Hold down a 5 kg battery in a vehicle that bumps over door sills. The battery is 180 mm long, 165 wide and 138 high. It stands on soft foam and rises through a window in a sheet floor.

Datum: the floor's upper face and the battery's middle. Unloaded, the battery's top stands 17 mm above the floor; it should be pressed down 2 to 3 mm so that it can't rattle. Two M5 threads lie in the floor 119 mm to the left and right of the middle. On top of the battery, two lifting loops 20 mm wide cross from side to side, centred 48 mm ahead of and behind the middle, and the poles lie 70 mm behind it.

Fitters change the battery with one hex key. The bay is dry. Twenty a year.

The two threads and the gap between the lifting loops suggest one band straight across the middle. The loops leave 76 mm; a width of 40 mm keeps clear of them and of the poles.

I fold it from 2 mm 5052 sheet, which bends cold without cracking and needs no tool at twenty a year. The flat top lies 14.4 mm above the floor, so the screws pull the battery 2.6 mm into its foam as they seat the feet. The foam then keeps the load on, and no one has to judge a torque.

The flat is 171 mm long, 3 mm past the battery on each side, so the bends don't ride on its edges. From there the band slopes down at 45 degrees to flat feet with 5.5 mm holes. Sloping legs need four gentle bends, and leave each screw open to a straight key from above.

The model, in build123d:

```python
"""Battery strap."""

from build123d import *

SIDES = (-1, 1)
CLEAR = {3: 3.4, 4: 4.5, 5: 5.5, 6: 6.6, 8: 9.0}  # ISO 273, medium
TUB_T = 3
TUB_FLOOR = 70
TUB_TOP = 200
HULL_SCREW_Y = 119
HULL_T = 2
FLOOR_Z = TUB_TOP + HULL_T
BATTERY = (180, 165, 138)
PAD = (20, 155, 8)
PAD_SQUEEZE = 2.6
STRAP_W = 40
STRAP_T = 2
BATTERY_Z = TUB_FLOOR + TUB_T + PAD[2] - PAD_SQUEEZE
HIGH = (Align.CENTER, Align.CENTER, Align.MAX)


def outline(corners):
    """A polygon; a corner's third number rounds it."""
    with BuildSketch() as sketch:
        Polygon(*[corner[:2] for corner in corners], align=None)
        for corner in corners:
            if len(corner) > 2:
                fillet(sketch.vertices().sort_by_distance(corner[:2])[0], corner[2])
    return sketch.sketch


def folded(path, thickness, radius):
    """The section of a folded sheet, which lies to the left of the path."""
    ways = [(Vector(b) - Vector(a)).normalized() for a, b in zip(path, path[1:])]
    near, far = [], []
    for point, before, after in zip(path, [ways[0], *ways], [*ways, ways[-1]]):
        mitre = (before + after).rotate(Axis.Z, 90) * (thickness / (1 + before.dot(after)))
        turn = before.cross(after).Z
        radii = [(), ()] if abs(turn) < 1e-9 else [(radius + thickness,), (radius,)][::1 if turn > 0 else -1]
        near.append((*point, *radii[0]))
        far.append((point[0] + mitre.X, point[1] + mitre.Y, *radii[1]))
    return outline(near + far[::-1])


def bore(diameter, depth, lead_in=0):
    Cylinder(diameter / 2, depth, align=HIGH, mode=Mode.SUBTRACT)
    if lead_in:
        Cone(diameter / 2, diameter / 2 + lead_in, lead_in, align=HIGH, mode=Mode.SUBTRACT)


high, wall = BATTERY_Z + BATTERY[2] - FLOOR_Z, BATTERY[1] / 2 + 3
half = [(wall, high), (wall + high, 0), (HULL_SCREW_Y + 10, 0)]
with BuildPart() as strap:
    extrude(Plane.YZ * folded([(-y, z) for y, z in half[::-1]] + half, STRAP_T, STRAP_T), STRAP_W / 2, both=True)
    with Locations(*[(0, side * HULL_SCREW_Y, STRAP_T) for side in SIDES]):
        bore(CLEAR[5], STRAP_T)

result = strap.part
```
